The pawl locks a cargo pod under a drone's deck. Origin on its 4 mm pivot pin, X forward, Z up; it moves in one plane, in a bracket slot 3.6 mm wide. About the pin the slot has a round recess, 23.6 mm across, for a greased hub that closes the deck's slot against rain.

The pod's striker is a hollow arc of 44.8 mm radius about the pivot, with its top at Z = -21. A 100 N tug aft must not open the lock; it puts 120 N toward the pivot. The deck is 1 mm thick, top at Z = -7, slotted from X = -9.7 to 42.

Shut, the pawl rests on a 38° slope that passes 3.5 mm below the pivot. A spring pulls forward with 5 N from a 2 mm pin, 15 mm above the pivot. A crank pin pushes up from below about 25 mm out along the slope, and a sensor looks for metal 38 mm out at 35.5°. A finger must also reach it at about (26, 64), past a wall at X = 35 above Z = 30. It swings 15°. 100 a year.

All the work lies in one plane, so the pawl is a flat plate: 3 mm 7075, laser cut, with its holes drilled and reamed. It has 0.3 mm of play each side in the slot.

The strut ends in an arc of 44 mm radius about the pivot. The striker's push therefore points at the pin and does not turn the pawl. The strut is about 8.5 mm wide and runs below the deck, so the push passes some 10 mm beside its middle. That gives about 40 MPa at the hub, little for 7075.

The 23 mm hub fills the bracket's slot. A short arm holds the spring pin, pressed into a 1.98 mm hole. The 7 mm lever follows the 38° slope for 38 mm, where crank and sensor meet it. It then bends upright to (26, 64) for the finger and stays about 2 mm from the wall.

CAD program (FreeCAD, mm):

```python
"""Latch pawl."""

import math
import FreeCAD as App
import Part
from FreeCAD import Vector

PAWL_T = 3
PAWL_R = 44
PAWL_HUB = 23
STRUT = [(0, 0), (-5, -10), (2, -18), (42, -30.5), (46, -22.5), (4.5, -10)]
LEVER_ANGLE = 38
LEVER_W = 7
LEVER_ELBOW = 38
LEVER_TOP = (26, 64)
SPRING_ARM = 15
SPRING_PIN_D = 2
PIVOT_D = 4
Y = Vector(0, 1, 0)


def polar(r, angle):
    return r * math.cos(math.radians(angle)), r * math.sin(math.radians(angle))


SPRING_PIN = (0, SPRING_ARM)
ELBOW = polar(LEVER_ELBOW, LEVER_ANGLE)
PAWL_HOLES = [((0, 0), PIVOT_D + 0.1), (SPRING_PIN, SPRING_PIN_D - 0.02)]


def at(spot):
    """A point of the profile, on the pawl's low y side."""
    return Vector(spot[0], -PAWL_T / 2, spot[1])


def across(spot, d):
    """A round bar through the pawl's thickness."""
    return Part.makeCylinder(d / 2, PAWL_T, at(spot), Y)


def plate(wire):
    return Part.Face(wire).extrude(Y * PAWL_T)


def arm(a, b):
    """A round-ended bar with its end centres at a and b."""
    a, b = at(a), at(b)
    way = (b - a).normalize() * (LEVER_W / 2)
    side = way.cross(Y)
    return plate(Part.Wire([
        Part.LineSegment(a + side, b + side).toShape(),
        Part.Arc(b + side, b + way, b - side).toShape(),
        Part.LineSegment(b - side, a - side).toShape(),
        Part.Arc(a - side, a - way, a + side).toShape(),
    ]))


def pawl_body():
    """The strut ends in an arc about the pivot, so the pod's push does not turn it."""
    strut = plate(Part.makePolygon([at(spot) for spot in STRUT + STRUT[:1]]))
    strut = strut.common(across((0, 0), 2 * PAWL_R))
    parts = [across((0, 0), PAWL_HUB)]
    for a, b in (((0, 0), SPRING_PIN), ((0, 0), ELBOW), (ELBOW, LEVER_TOP)):
        parts.append(arm(a, b))
    return strut.multiFuse(parts).removeSplitter()


pawl = pawl_body()
for spot, d in PAWL_HOLES:
    pawl = pawl.cut(across(spot, d))

result = pawl.removeSplitter()
Part.show(result)
```
